- Closes the battery pack of a small drone for good; the pack slides into a bay and is charged outside it.
- Datum: middle of the pack's front edge, on the case's rim; y runs back.
- Case: ABS, 27.2 × 56.5 outside, corners 2, wall 0.9.
- The bay's ceiling is 1.3 above the rim. Its guides end 0.4 below the rim.
- Kerbs in the bay stand 13.7 to 14.7 from the middle, with their tops 6.9 below the rim. The pack, 10.5 high overall, must strike them if it is put in upside down.
- The case's front wall is notched for two sockets: a blade socket, x ±3.7, flush with the rim, and a micro-USB socket at x 7.7, 7.5 wide, its top 1.55 below the rim.
- Charge lamp on the board at x −8, y 8.2.
- The cell's foam pad pushes up lightly.
- 200,000 a year.

The lid is cemented for good, so it takes the case's own material: ABS bonds to ABS with solvent.

A flat plate 1 mm thick matches the case's outline and leaves 0.3 mm under the bay's ceiling. A lip 0.9 mm thick and 0.8 deep drops inside the walls with 0.04 mm to spare; it locates the lid and adds area for the cement. The lip stops short at the front, where the sockets stand. Over the micro-USB socket a small tongue fills the notch down to 0.05 mm above the socket; at its sides about 0.2 mm stays open toward the case's wall and 0.35 mm toward the blade socket.

Two lugs at the front corners reach 14.8 mm from the middle. The right way up they pass over guides and kerbs; upside down they meet each kerb over its full 1 mm width and stop the pack. A 1.5 mm hole shows the lamp. The plate's upper edges have a 0.3 mm chamfer, the lugs' are square, and the gate is at the rear end.

The model, in FreeCAD:

```python
"""Battery lid. Drawn where it sits in the drone: the pack's front edge lies at y = 1.5, the case's rim at z = 15.1."""

import FreeCAD as App
import Part
from FreeCAD import Vector

WALL = 0.9
BOARD_T = 0.8
PACK_W = 27.2
PACK_Y0 = 1.5
PACK_Y1 = 58
PACK_Z1 = 16.1
PACK_LID = 1
PACK_RIM = PACK_Z1 - PACK_LID
PACK_SOCKET = (7.4, 6, 4)
KEY_HALF = 14.8
CHARGE_Y = 7.1
CHARGE_Z = PACK_RIM - PACK_SOCKET[2] - BOARD_T
USB = (7.5, 5, 2.45)
USB_X = 7.7
CHARGE_LAMP = (-8, 2.6)


def block(x0, x1, y0, y1, z0, z1):
    return Part.makeBox(x1 - x0, y1 - y0, z1 - z0, Vector(x0, y0, z0))


def prism(oblong, z0, z1, inset=0.0):
    """An upright block over oblong (x0, x1, y0, y1, corner radius), moved in by inset."""
    x0, x1, y0, y1, r = oblong
    solid = block(x0 + inset, x1 - inset, y0 + inset, y1 - inset, z0, z1)
    upright = [e for e in solid.Edges if e.BoundBox.ZLength > 0.1]
    return solid.makeFillet(max(r - inset, 0.2), upright)


PACK_PLAN = (-PACK_W / 2, PACK_W / 2, PACK_Y0, PACK_Y1, 2)
CHARGE_TOP = CHARGE_Z + BOARD_T

lid = prism(PACK_PLAN, PACK_RIM, PACK_Z1)
lid = lid.makeChamfer(0.3, [e for e in lid.Edges if e.BoundBox.ZMin > PACK_Z1 - 0.01])

# Key lugs at the front corners
lugs = []
for side in (1, -1):
    x0, x1 = sorted((side * (PACK_W / 2 - 3), side * KEY_HALF))
    lugs.append(prism((x0, x1, PACK_Y0, PACK_Y0 + 4, 0.3), PACK_RIM, PACK_Z1))

# Lip that is solvent-cemented into the case, and a tongue that shuts the notch over the micro-USB socket
lip = prism(PACK_PLAN, PACK_RIM - 0.8, PACK_RIM, WALL + 0.04)
lip = lip.cut(prism(PACK_PLAN, PACK_RIM - 0.8, PACK_RIM, 2 * WALL + 0.04))
notch = (USB_X + PACK_SOCKET[0] + 1) / 2
lip = lip.cut(block(USB_X / 2 - notch, USB_X / 2 + notch, PACK_Y0 - 3, PACK_Y0 + 3, PACK_RIM - 1, PACK_RIM + 1))
tongue = block(USB_X - USB[0] / 2 + 0.1, USB_X + USB[0] / 2 - 0.1, PACK_Y0 + 0.1, PACK_Y0 + 1.35, CHARGE_TOP + USB[2] + 0.05, PACK_RIM)
lid = lid.multiFuse(lugs + [lip, tongue]).removeSplitter()

# Window of the charge lamp
lid = lid.cut(Part.makeCylinder(1.5 / 2, PACK_LID + 2, Vector(CHARGE_LAMP[0], CHARGE_Y + CHARGE_LAMP[1], PACK_RIM - 1)))

result = lid
Part.show(result)
```
